Job: carry the empty run of a conveyor chain from the drive sprocket back to the tail wheel, one rail on each side wall.

The casing's underside is the datum, in mm. It is level in the head, drops at 60° and is level again in the trough. Its corners are 1578 apart, with radii of 180 at the knee and 328 at the foot. The drive axis is 465 to 550 ahead of the knee's corner, the tail axis 3432 behind the foot's; both lie 78 above the underside, with teeth reaching 59. The tail wheel lifts straight out.

Rollers, 25 in diameter, 16 wide and 40 apart, cross the tops of the eight-toothed sprockets with their lowest point at 117.8, and leave up to 4 lower as these turn. A rail at 144 limits them from above. Their middle is 25 from the wall, and bar holders come no closer to it than 38.5.

When the belt reverses into a jam, one chain can pull 3450 N. Wet with emulsion; 400 a year.

Each rail is one S355 flat bar, 30 x 4 and about 5.3 m long, bent at knee and foot and welded to the wall by its edge. In one piece it has no joints for rollers to knock against. It is left unpainted, since rollers run on it.

The top face lies at 117, which is 0.8 below the rollers at the top of the sprockets. But the chain leaves up to 4 lower, which is 3.2 too low for the rail. With the drive axis 65 ahead of the rail, a roller meets the front end still half of that, 1.6, too low, and the chain's sag adds to it. So rollers would strike square ends, and the top face has a ground ramp at both ends, 3 deep and 20 long; the rear one serves the reversed belt. That leaves 1.4 for the sag. Where a bar's weight pulls a roller lower than that, it still knocks on the tip, which is 1 thick, and climbs it. Under the upper rail the rollers keep 2 of play.

The width supports 13 of the roller's 16 and stays 8.5 clear of the bar holders.

The knee loads the rail most. Pins pass it at a radius of 309.5, so a reversed jam presses each roller down with 3450 × 40 / 309.5 = 446 N, 23.5 from the wall. Over 40 of length that gives 446 × 23.5 / (40 × 4² / 6) = 98 MPa.

The front end keeps 5 from the drive sprocket's teeth at its rearmost setting. The rear end stops at the tail wheel's tooth circle, so that wheel lifts out.

The model, in build123d:

```python
"""Return rail."""

import math
from build123d import *

BASE_Z = 140  # underside of the trough
INCLINE = 60
FOOT_Y = 772  # where the undersides of trough and incline meet
HEAD_Z = 1507  # underside of the head
KNEE_Y = FOOT_Y - (HEAD_Z - BASE_Z) / math.tan(math.radians(INCLINE))
MITRE = math.tan(math.radians(INCLINE / 2))
FOOT_R = 328
KNEE_R = 180
RAIL_W = 30
RETURN_RAIL = (113, 4)
RAIL_FRONT = -428
RAMP_L, RAMP_H = 20, 3  # ground on both ends of the top face, for rollers that leave the sprockets low
SPROCKET_TIP = 59
TAIL_Y = 4203.7
X, Y, Z = Vector(1, 0, 0), Vector(0, 1, 0), Vector(0, 0, 1)


def outline(plane, points):
    """A closed sketch through (u, v) or (u, v, corner radius)."""
    corners = []
    for k, point in enumerate(points):
        before, at, after = (Vector(*points[i % len(points)][:2]) for i in (k - 1, k, k + 1))
        if len(point) == 2:
            corners.append([at])
            continue
        a, b = (before - at).normalized(), (after - at).normalized()
        half = math.acos(a.dot(b)) / 2
        reach, depth = point[2] / math.tan(half), point[2] / math.sin(half) - point[2]
        corners.append([at + a * reach, at + (a + b).normalized() * depth, at + b * reach])
    with BuildSketch(plane) as sketch:
        with BuildLine():
            for corner, following in zip(corners, corners[1:] + corners[:1]):
                if len(corner) == 3:
                    ThreePointArc(*corner)
                Line(corner[-1], following[0])
        make_face()
    return sketch.sketch


def folded(points, thickness):
    """The section of a folded sheet. The points run along one face, with the metal on their left; a third number is a bend's inside radius, else one thickness."""
    spots = [Vector(*p[:2]) for p in points]
    lefts = [Z.cross((b - a).normalized()) for a, b in zip(spots, spots[1:])]
    face, back = [], []
    for point, at, a, b in zip(points, spots, lefts[:1] + lefts, lefts + lefts[-1:]):
        across = at + (a + b) * (thickness / (1 + a.dot(b)))
        inner, turn = point[2] if len(point) > 2 else thickness, a.cross(b).Z
        radii = ((), ()) if abs(turn) < 1e-9 else ((inner + thickness,), (inner,))[::1 if turn > 0 else -1]
        face.append((at.X, at.Y, *radii[0]))
        back.append((across.X, across.Y, *radii[1]))
    return face + back[::-1]


def across(axis, at):
    """The sketch plane square to an axis: (y, z) across X, (x, z) across Y, (x, y) across Z."""
    return Plane.YZ.offset(at) if axis == X else Plane.XZ.offset(-at) if axis == Y else Plane.XY.offset(at)


def prism(axis, start, end, points, mode=Mode.ADD):
    """Extrudes an outline along an axis."""
    extrude(outline(across(axis, start), points), end - start, dir=axis, mode=mode)


def course(height, thickness, front, rear):
    """The way of a strip that follows head, incline and trough at a height above their underside, with its bends' inside radii."""
    return [(front, HEAD_Z + height), (KNEE_Y + height * MITRE, HEAD_Z + height, KNEE_R + height),
            (FOOT_Y + height * MITRE, BASE_Z + height, FOOT_R - height - thickness), (rear, BASE_Z + height)]


RAIL_END = TAIL_Y - SPROCKET_TIP  # all rails stop short of the tail wheel, which lifts straight out
RETURN_RAIL_WAY = course(*RETURN_RAIL, RAIL_FRONT, RAIL_END)

with BuildPart() as rail:
    prism(X, -RAIL_W / 2, RAIL_W / 2, folded(RETURN_RAIL_WAY, RETURN_RAIL[1]))
    for end, inward, underside in ((RAIL_FRONT, 1, HEAD_Z), (RAIL_END, -1, BASE_Z)):
        top, outside = underside + sum(RETURN_RAIL), end - inward * RAMP_L  # the cut runs on past the rail along the ramp's slope
        prism(X, -RAIL_W, RAIL_W, [(end + 2 * inward * RAMP_L, top + RAMP_H), (outside, top - 2 * RAMP_H), (outside, top + RAMP_H)], Mode.SUBTRACT)

result = rail.part
```
